This side wall of a boat's winch carries drum and gear motor. Wet inside; dry belt and warm electronics outside. Datum: drum axis, inner face; points (aft, up), mm.

- Shaft: bearing 26 × 8, outer face 19 out; seal 12 × 22 × 7 inboard.
- Motor: 42 across, from inside, at (76.8, 28); boss 25, four M4 on 35; slides 0.3 each way; lead, 4 thick, at (91, 1), in a rubber seal for a 6 hole.
- Roof 54.2 up: M5 at −53 and 106 aft, 9.5 out.
- Inside: M4 spacers at (−44, 43), (50, −41); 1.5 sheet round floor (from −5 aft) and back, 3.5 from the edge.
- Outside: board, M3 at (±36, 22), (±36, −30); cover from −60 to 115 aft, down to −60, lower corners R60, R82, M4 at (−53, 15), (−33, 47), (25, 47), (99, 47), (105, 3), (74, −40), (−20, −49).

Belt 200 N, line 100 N. 60 yearly.

The belt's two centres must stay put under 200 N, and motor and board need somewhere to lose heat. That makes it aluminium, milled from plate, with every seat cut from one of two faces.

The 19 mm thickness holds a 13 mm pocket for the motor and a 6 mm floor, to which the gearbox is clamped metal on metal. The pocket is 42.8 mm wide and the screw holes 4.6 mm, so the motor can slide. An O-ring in a 47.6 mm groove keeps water out: 3.5 mm of rubber in a 2.8 mm gap is squeezed 20%, and 11 to 29% when the motor is slid.

The shaft's seal goes in from the bearing's side, over a 30° lead-in, against a 2 mm web.

Threads for spacers, board and cover are blind, so none joins wet to dry. A groove 2.4 mm wide and 3 mm deep takes the sheet. Black anodising protects it.

CAD program (CadQuery, mm):

```python
"""Port cheek. It holds the belt's centres. The motor is clamped metal on metal to the floor of a pocket, behind an O-ring."""

import math
import cadquery as cq

SIDES = (-1, 1)
PITCH = {3: 0.5, 4: 0.7, 5: 0.8, 6: 1, 8: 1.25, 12: 1.5, 16: 1.5}
ARCH_Z = 611
RAIL_T = 4.76
DRUM_Z = 552
HOUSING_R, HOUSING_AFT, HOUSING_AFT_R = 60, 115, 82
HOUSING_TOP = ARCH_Z - RAIL_T - DRUM_Z
CHEEK_T = 19
SHROUD_INSET = 3.5
SHROUD_END = -5
GROOVE_W = 2.4
GROOVE_DEPTH = 3
BEARING_D = 26
BEARING_W = 8
SEAL_D = 22
SEAL_WEB = 2
SEAL_WEB_D = 19
SEAL_LEAD_IN = (1, 30)
BEARING_SEAT = BEARING_D - 0.01  # pressed into aluminium
MOTOR_DISTANCE = 81.73
MOTOR_ANGLE = 20
MOTOR_BOSS = 25
MOTOR_PCD = 35
MOTOR_FLOOR = 6
MOTOR_PLAY = 0.3  # the motor slides this far each way, to set the belt's tension
MOTOR_POCKET_D = 42.8
MOTOR_CHAMFER = 0.8
RING_GROOVE_D = 47.6
RING_GROOVE_W = 4.6
RING_GROOVE_AT = 4
TIE_STUD = 8
MOTOR = (MOTOR_DISTANCE * math.cos(math.radians(MOTOR_ANGLE)), MOTOR_DISTANCE * math.sin(math.radians(MOTOR_ANGLE)))
MOTOR_SCREWS = [(MOTOR[0] + a * MOTOR_PCD / 8**0.5, MOTOR[1] + b * MOTOR_PCD / 8**0.5) for a in SIDES for b in SIDES]
MOTOR_LEAD = (MOTOR[0] + 14, MOTOR[1] - 27)
MOTOR_LEAD_D = 6
TOP_SCREW_US, TIES = (-53, 106), [(-44, 43), (50, -41)]
COVER_SCREWS = [(-53, 15), (-33, 47), (25, 47), (99, 47), (105, 3), (74, -40), (-20, -49)]
DRIVER_AT = (0, -4)
DRIVER_HOLES = (72, 52)


def turned(*points):
    """Something round about Z, from its half section, (radius, z)."""
    return cq.Workplane("XZ").polyline(points).close().revolve(360, (0, 0, 0), (0, 1, 0))


def tap_holes(places, d, depth):
    """Blind tapped holes under the places: thread, two pitches of core hole, the drill's point."""
    core, end = (d - PITCH[d]) / 2, -depth - 2 * PITCH[d]
    hole = turned((0, 0), (d / 2, 0), (d / 2, -depth), (core, -depth), (core, end), (0, end - 0.6 * core)).val()
    return places.eachpoint(lambda place: hole.moved(place), useLocalCoordinates=True)


AFT_CENTRE = (HOUSING_AFT - HOUSING_AFT_R, HOUSING_AFT_R - HOUSING_R)


def housing_outline():
    return (
        cq.Workplane("XY")
        .moveTo(HOUSING_AFT, AFT_CENTRE[1])
        .lineTo(HOUSING_AFT, HOUSING_TOP)
        .lineTo(-HOUSING_R, HOUSING_TOP)
        .lineTo(-HOUSING_R, 0)
        .tangentArcPoint((0, -HOUSING_R), relative=False)
        .lineTo(AFT_CENTRE[0], -HOUSING_R)
        .tangentArcPoint((HOUSING_AFT, AFT_CENTRE[1]), relative=False)
        .close()
    )


def shroud_groove(top):
    """The outline of the groove, half its width to each side of the middle of the shroud's sheet."""
    aft, low, w = HOUSING_AFT - SHROUD_INSET, SHROUD_INSET - HOUSING_R, GROOVE_W / 2
    return (
        cq.Workplane("XY")
        .moveTo(SHROUD_END, low - w)
        .lineTo(AFT_CENTRE[0], low - w)
        .tangentArcPoint((aft + w, AFT_CENTRE[1]), relative=False)
        .lineTo(aft + w, top)
        .lineTo(aft - w, top)
        .lineTo(aft - w, AFT_CENTRE[1])
        .tangentArcPoint((AFT_CENTRE[0], low + w), relative=False)
        .lineTo(SHROUD_END, low + w)
        .tangentArcPoint((SHROUD_END, low - w), relative=False)
        .close()
    )


TOP_TAP, FACE_TAP, DRIVER_TAP, TIE_TAP = 13, 11.5, 8, TIE_STUD + 1.5
MOTOR_HOLE, MOTOR_WINDOW, MOTOR_POCKET = 4 + 2 * MOTOR_PLAY, MOTOR_BOSS + 2 * MOTOR_PLAY, CHEEK_T - MOTOR_FLOOR


def cheek_blank():
    """What both cheeks of the housing have; the inner face is at z = 0."""
    bearing, seal, floor, (lead, angle) = BEARING_SEAT / 2, SEAL_D / 2, CHEEK_T - BEARING_W, SEAL_LEAD_IN
    seats = [(0, 0), (SEAL_WEB_D / 2, 0), (SEAL_WEB_D / 2, SEAL_WEB), (seal, SEAL_WEB), (seal, floor - lead), (seal + lead * math.tan(math.radians(angle)), floor),
             (bearing, floor), (bearing, CHEEK_T - 0.5), (bearing + 0.5, CHEEK_T), (0, CHEEK_T)]
    top_holes = cq.Workplane("ZX", origin=(0, HOUSING_TOP, CHEEK_T / 2)).pushPoints([(0, u) for u in TOP_SCREW_US])
    return (
        housing_outline().extrude(CHEEK_T)
        .cut(shroud_groove(HOUSING_TOP + 2).extrude(GROOVE_DEPTH))
        .cut(turned(*seats))
        .cut(tap_holes(top_holes, 5, TOP_TAP))
    )


pocket_r, ring_r, ring_end = MOTOR_POCKET_D / 2, RING_GROOVE_D / 2, RING_GROOVE_AT + RING_GROOVE_W
motor_pocket = turned(
    (0, 0), (pocket_r + MOTOR_CHAMFER, 0), (pocket_r, MOTOR_CHAMFER),
    (pocket_r, RING_GROOVE_AT), (ring_r, RING_GROOVE_AT), (ring_r, ring_end), (pocket_r, ring_end),
    (pocket_r, MOTOR_POCKET), (0, MOTOR_POCKET),
).translate((*MOTOR, 0))

inner_face = cq.Workplane(cq.Plane(origin=(0, 0, 0), xDir=(1, 0, 0), normal=(0, 0, -1)))  # its y points down
ties = inner_face.pushPoints([(x, -y) for x, y in TIES])

part = cheek_blank().cut(motor_pocket)
part = part.cut(tap_holes(ties, 4, TIE_TAP))  # blind, so that the room behind stays dry
for d, spots in ((MOTOR_WINDOW, [MOTOR]), (MOTOR_HOLE, MOTOR_SCREWS), (MOTOR_LEAD_D, [MOTOR_LEAD])):
    part = part.cut(cq.Workplane("XY").pushPoints(spots).circle(d / 2).extrude(CHEEK_T))

cover_screws = cq.Workplane("XY", origin=(0, 0, CHEEK_T)).pushPoints(COVER_SCREWS)
driver_screws = cq.Workplane("XY", origin=(*DRIVER_AT, CHEEK_T)).rarray(*DRIVER_HOLES, 2, 2)
part = part.cut(tap_holes(cover_screws, 4, FACE_TAP)).cut(tap_holes(driver_screws, 3, DRIVER_TAP))

result = part
```
